Design the toothed pulley that turns the belt at each end of a linear module. Half of them are driven by a shaft; the others only return the belt and have none. Positions are from the belt's middle, along the axis.

- Belt HTD 5M, 25 mm wide; 140 mm of travel per turn.
- Two bearings, 20 × 37 × 9, with their inner faces at ±14.5 mm.
- Loose side flanges, 1.5 mm thick at the hub, fill the space between teeth and bearings.
- The housing bore is 48 mm. A coupling may stand from 34 mm outward on either side.
- Drive shaft: 14 mm, with a 5 mm wide, 25 mm long round-ended key whose top is 8.1 mm from the axis.
- Torque 3.5 N m at most.
- Quantity: 3,000 a year.

A pulley on a separate shaft would need that shaft even where nothing drives it. I give the pulley its own hollow journals, so it runs in its bearings either way.

140 mm a turn at 5 mm pitch means 28 teeth, 43.4 mm over the tips. Toothed 6061 bar is sawn, and the 20 mm journals are turned from it. The teeth are 26 mm wide, which puts their ends at ±13 mm for the flanges. Overall length is 52 mm, clear of any coupling. The journals are 0.01 mm oversize to hold the inner rings.

The bore is reamed to 14 mm and a 5 mm keyway is broached right through, 8.2 mm from the axis. At 3.5 N m the key pushes with 3,500/7 = 500 N on about 1.1 × 20 mm, or 23 MPa, which is low for this alloy. The price is the journal wall: 3 mm in general, but 1.4 mm at the keyway's corners.

The model, in CadQuery:

```python
"""End pulley."""

import math
import cadquery as cq

BEARING_FIT = 0.01
LEAD_IN = 0.4
BELT_PITCH = 5
BELT_CORD = 0.57
GROOVE = [(1.65, 0, 0.5), (1.4, 2.15, 1.55)]  # half width, depth and radius at tip and root
PULLEY_TEETH = 28


def tip_radius(teeth):
    return teeth * BELT_PITCH / math.tau - BELT_CORD


PULLEY_BEARING = (20, 37, 9)
PULLEY_W = 26
PULLEY_L = 52
PULLEY_BORE = 14
KEY = (25, 5, 3)
KEYWAY_TO = 8.2


def outline(corners, plane):
    """A closed wire on the workplane through corners (x, y, radius)."""
    spots = [cq.Vector(x, y) for x, y, _ in corners]
    for k, (here, (_, _, r)) in enumerate(zip(spots, corners)):
        back = (spots[k - 1] - here).normalized()
        on = (spots[(k + 1) % len(spots)] - here).normalized()
        half = back.getAngle(on) / 2
        reach = r / math.tan(half)
        start = here + back * reach
        middle = here + (back + on).normalized() * (r / math.sin(half) - r)
        stop = here + on * reach
        plane = plane.lineTo(start.x, start.y) if k else plane.moveTo(start.x, start.y)
        plane = plane.threePointArc((middle.x, middle.y), (stop.x, stop.y))
    return plane.close()


def groove():
    """Corners of one tooth gap: along the belt, deep, radius."""
    return [(-w, deep, r) for w, deep, r in GROOVE] + GROOVE[::-1]


def pulley_section(teeth, plane):
    rim = math.sqrt(tip_radius(teeth) ** 2 - GROOVE[0][0] ** 2)
    corners = []
    for k in range(teeth):
        c, s = math.cos(k * math.tau / teeth), math.sin(k * math.tau / teeth)
        corners += [((rim - deep) * c - w * s, (rim - deep) * s + w * c, r) for w, deep, r in groove()]
    return outline(corners, plane)


end = PULLEY_L / 2
toothed = pulley_section(PULLEY_TEETH, cq.Workplane("XY", origin=(0, 0, -PULLEY_W / 2))).extrude(PULLEY_W)
journals = (
    cq.Workplane("XY", origin=(0, 0, -end))
    .circle((PULLEY_BEARING[0] + BEARING_FIT) / 2)
    .extrude(PULLEY_L)
)
keyway = cq.Workplane("XY").box(KEYWAY_TO, KEY[1], 2 * PULLEY_L, centered=(False, True, True))

result = (
    toothed.union(journals)
    .faces(">Z")
    .workplane()
    .hole(PULLEY_BORE)
    .faces("<Z or >Z")
    .edges()
    .chamfer(LEAD_IN)
    .cut(keyway)
)
```
